- Houses the power socket on a motor's side; 2,000 a year, IP65, earthed.
- Datum: middle of the base's front edge; x to the rear, z away from the motor, in mm.
- Motor: flat face 72 wide; 18 lead hole at x 44; M5 threads at x 16 and 56, y ±10, and one for earth at x 26, y 0.
- Socket: M25 x 1.5, shoulder 44 across, facing forward at z 44. Its plug is pulled by hand.
- Lid: meets the box on a plane from z 66 at the front, falling 40° to the rear, 56 wide. Along that slope from the front: M4 screws at 17 and 64, 22.3 either side; a 3.8 peg, 4.5 long, at 40 on the +y side.
- Lid gasket: flat, 1 thick, squeezed to 0.8 between lid and box.
- Base gasket: 1 thick, 4 wide.
- Fitters must reach every base screw from above.

A gravity die casting in A356 gives walls thick enough for threads. It is cast base up; the base, front, earth seat and joint are milled.

The front wall is about 6.5 thick at the socket, which gives the M25 thread four turns. The room behind it is open upward over the whole floor, so a straight key reaches all base screws.

The foot is 48 wide. At that width the lid's M4 threads, 22.3 from the middle, would have almost no metal outside them. The upper part therefore widens into cheeks, 56 across at the top.

The base gasket lies in a groove 0.8 deep round the lead hole and screws. It is squeezed by a fifth while the box itself bears on the motor, bare metal on bare metal, for earth. A raised boss in the 4 mm floor gives the earth terminal a milled seat.

The model, in build123d:

```python
"""Connection box."""

from math import cos, radians, sin, tan
from build123d import *

DRAFT = 2                      # degrees; the earth boss has twice this, the cast walls have 1
DOWEL_HOLE = 4.3
TAP_DRILL = {3: 2.5, 4: 3.3, 5: 4.2, 6: 5, 8: 6.8, 12: 10.2}
PITCH = {3: 0.5, 4: 0.7, 5: 0.8, 6: 1, 8: 1.25, 12: 1.75}
DRILL_POINT = 140
M5_CLEAR = 5.5
ROOT_R = 1.5
BOX_L = 70
BOX_W = 56
BOX_H = 66
BOX_SLOPE = 40
BOX_FOOT_W, BOX_CHEEK, BOX_R = 48, 42, 4
BOX_ROOM_W, BOX_END_WALL, BOX_FLOOR = 34, 7, 4
GASKET_GAP = 0.8
BASE_SEAL = (59, 37, 6)
BASE_GROOVE_W = 6
WINDOW_AT = 44
WINDOW_D = 18
BOX_SCREWS = [(x, y) for x in (16, 56) for y in (-10, 10)]
EARTH_AT, EARTH_BOSS_D, EARTH_SEAT = (26, 0), 12, 5           # the earth screw goes through a faced boss into the housing
POWER_AT = (0, 44)
POWER_THREAD = 25
SOCKET_TAIL = 12
CAP_SCREW_ROW = 22.3
CAP_SCREWS = [(u, v) for u in (17, 64) for v in (-CAP_SCREW_ROW, CAP_SCREW_ROW)]
CAP_TAP = 11
CAP_KEY_AT = (40, CAP_SCREW_ROW)
CAP_KEY_H = 4.5


def outline(points, plane=Plane.XY):
    """A face through (a, b) points; a third number breaks that corner: a chamfer if positive, a radius if negative."""
    with BuildSketch(plane) as sketch:
        with BuildLine():
            Polyline([p[:2] for p in points], close=True)
        make_face()
        for a, b, size in (p for p in points if len(p) == 3):
            corner = sketch.vertices().sort_by_distance((a, b, 0))[0]
            chamfer(corner, size) if size > 0 else fillet(corner, -size)
    return sketch.sketch


def half_section(points):
    """The (radius, height) section of a round piece, to be revolved about Z."""
    return outline(points, Plane.XZ)


def drill_depth(d, thread):
    """How deep the full tap drill goes for a blind thread."""
    return thread + 2.5 * PITCH[d]


def blind_hole(d, depth, core=None, core_depth=None):
    """A hole from the origin down -Z, with its pilot hole and the drill's point."""
    core, core_depth = core or d, core_depth or depth
    step = [(d / 2, -depth), (core / 2, -depth)] if core < d else []
    with BuildPart() as hole:
        revolve(half_section([(0, 0), (d / 2, 0), *step, (core / 2, -core_depth), (0, -core_depth - core / 2 / tan(radians(DRILL_POINT / 2)))]), Axis.Z)
    return hole.part


def tapped_hole(d, thread):
    return blind_hole(d, thread, TAP_DRILL[d], drill_depth(d, thread))


def lean(height, angle=DRAFT):
    return height * tan(radians(angle))


JOINT = Plane(origin=(0, 0, BOX_H), x_dir=(cos(radians(BOX_SLOPE)), 0, -sin(radians(BOX_SLOPE))), z_dir=(sin(radians(BOX_SLOPE)), 0, cos(radians(BOX_SLOPE))))


def box_outside(stock=0):
    """The box as cast: a wedge with wide cheeks for the lid's screws, on a narrower foot."""
    top = BOX_H + 2 * stock + 1
    foot, cheeks = BOX_FOOT_W, BOX_W - 2 * lean(BOX_H, 1)
    with BuildPart() as box:
        with BuildSketch(Plane.XY.offset(-stock)):
            with Locations((BOX_L / 2 - BOX_R, 0)):
                RectangleRounded(BOX_L + 2 * BOX_R, cheeks, BOX_R)
        extrude(amount=top + stock, taper=-1)
        split(bisect_by=Plane(origin=(0, 0, BOX_CHEEK), z_dir=(1, 0, 1)), keep=Keep.TOP)
        with BuildSketch(Plane.XY.offset(-stock)):
            with Locations((BOX_L / 4, 0)):
                RectangleRounded(BOX_L, foot, BOX_R)
        extrude(amount=top + stock, taper=-1)
        under_cheeks = box.edges().filter_by(GeomType.LINE).filter_by(lambda e: abs(e.center().X + e.center().Z - BOX_CHEEK) < 0.01 and e.length > BOX_CHEEK)
        fillet(under_cheeks.filter_by(lambda e: 0 < abs(e.center().Y) - foot / 2 < 1), ROOT_R)
        split(bisect_by=JOINT.offset(stock), keep=Keep.BOTTOM)
        split(bisect_by=Plane(origin=(-stock, 0, 0), z_dir=(1, 0, lean(1, 1) if stock else 0)), keep=Keep.TOP)
    return box.part


def box_room(stock=0):
    """The room inside, less the earth boss."""
    with BuildPart() as room:
        with BuildSketch(Plane.XY.offset(BOX_H + 5)):
            with Locations((BOX_L / 2, 0)):
                RectangleRounded(BOX_L - 2 * BOX_END_WALL + 2, BOX_ROOM_W + 1, BOX_R + 1)
        extrude(amount=BOX_FLOOR - BOX_H - 5, taper=1)
        fillet(room.edges().group_by(Axis.Z)[0], 1.5)
        with BuildSketch(Plane.XY.offset(BOX_FLOOR)):
            with Locations(EARTH_AT):
                Circle(EARTH_BOSS_D / 2)
        extrude(amount=EARTH_SEAT + stock - BOX_FLOOR, taper=2 * DRAFT, mode=Mode.SUBTRACT)
    return room.part


def base_seal(width):
    """A frame of this width round the window and the screws."""
    length, across, r = BASE_SEAL
    with BuildSketch() as frame:
        with Locations((BOX_L / 2, 0)):
            RectangleRounded(length + width, across + width, r + width / 2)
            RectangleRounded(length - width, across - width, r - width / 2, mode=Mode.SUBTRACT)
    return frame.sketch


with BuildPart() as box:
    add(box_outside())
    add(box_room(), mode=Mode.SUBTRACT)
    # lead window, base screws and earth screw
    with BuildSketch():
        with Locations((WINDOW_AT, 0)):
            Circle(WINDOW_D / 2)
        with Locations(*BOX_SCREWS, EARTH_AT):
            Circle(M5_CLEAR / 2)
    extrude(amount=EARTH_SEAT + 1, mode=Mode.SUBTRACT)
    # groove of the base gasket
    extrude(base_seal(BASE_GROOVE_W), GASKET_GAP, mode=Mode.SUBTRACT)
    # socket thread
    with BuildSketch(Plane.YZ):
        with Locations(POWER_AT):
            Circle(POWER_THREAD / 2)
    extrude(amount=SOCKET_TAIL + 1, mode=Mode.SUBTRACT)
    # lid screws, and the hole for the lid's peg
    with Locations([JOINT.location * Pos(u, v) for u, v in CAP_SCREWS]):
        add(tapped_hole(4, CAP_TAP), mode=Mode.SUBTRACT)
    with Locations(JOINT.location * Pos(CAP_KEY_AT)):
        add(blind_hole(DOWEL_HOLE, CAP_KEY_H), mode=Mode.SUBTRACT)

result = box.part
```
